In a worn hoist, a pawl stops the winch when power fails. This part is the pivot on which the pawl swings.

- It stands on a 4 mm aluminium plate with an M3 thread at the pivot.
- The hardened steel pawl is 3 mm thick with a 5.0 mm bore. It must run 4 mm above the plate, level with its ratchet wheel.
- A 9 mm washer and an M3 screw hold everything down, yet the pawl must swing freely through 10°.
- The held load puts 345 N on the pivot, across its axis. Allow three times that for a catch at speed.
- Warehouse dust, no regular oiling, -10 to 40 °C.
- Yearly need: 400.

The screw must be tight and the pawl loose, so the post is a sleeve that takes the clamping itself. Its journal is 3.4 mm long for a 3 mm pawl, which leaves 0.4 mm of end play under the washer. At 4.9 mm diameter it runs freely in the pawl's bore.

Below the journal, a 9 mm collar lifts the pawl to its plane and gives the post a broad foot. A catch of 1,035 N acts 5.5 mm above the plate and tips the post with 5.7 N m. About 2 kN of screw tension over the foot's 4.5 mm radius resists with 9 N m. Friction under the foot holds only about 0.15 × 2,000 = 300 N sideways. Beyond that the post slides through the 0.1 mm of play round the screw, which takes the other 735 N in shear; an M3 screw of class 8.8 breaks at about 2.4 kN. At the journal's shoulder the bending stress is 1,035 × 1.6 / 9.45 = 175 MPa. The clamping adds 2,000 / 10.8 = 185 MPa of compression, so the pressed side sees 360 MPa.

It is turned from 303 stainless, which cuts cleanly and doesn't rust on a running surface that nobody oils, then tumbled and passivated. Annealed 303 yields at about 240 MPa, too little for the shoulder, so the bar must be cold drawn, with a proof stress of at least 400 MPa.

CAD program (CadQuery, mm):

```python
"""Pawl post."""

import cadquery as cq

RATCHET_T = 3
RATCHET_LIFT = 4
POST_D = 5

POST_H = RATCHET_LIFT + RATCHET_T + 0.3

result = (
    cq.Workplane("XY")
    .circle(9 / 2)
    .extrude(RATCHET_LIFT - 0.1)
    .union(cq.Workplane("XY").circle((POST_D - 0.1) / 2).extrude(POST_H))
    .cut(cq.Workplane("XY").circle(3.2 / 2).extrude(POST_H))
)
```
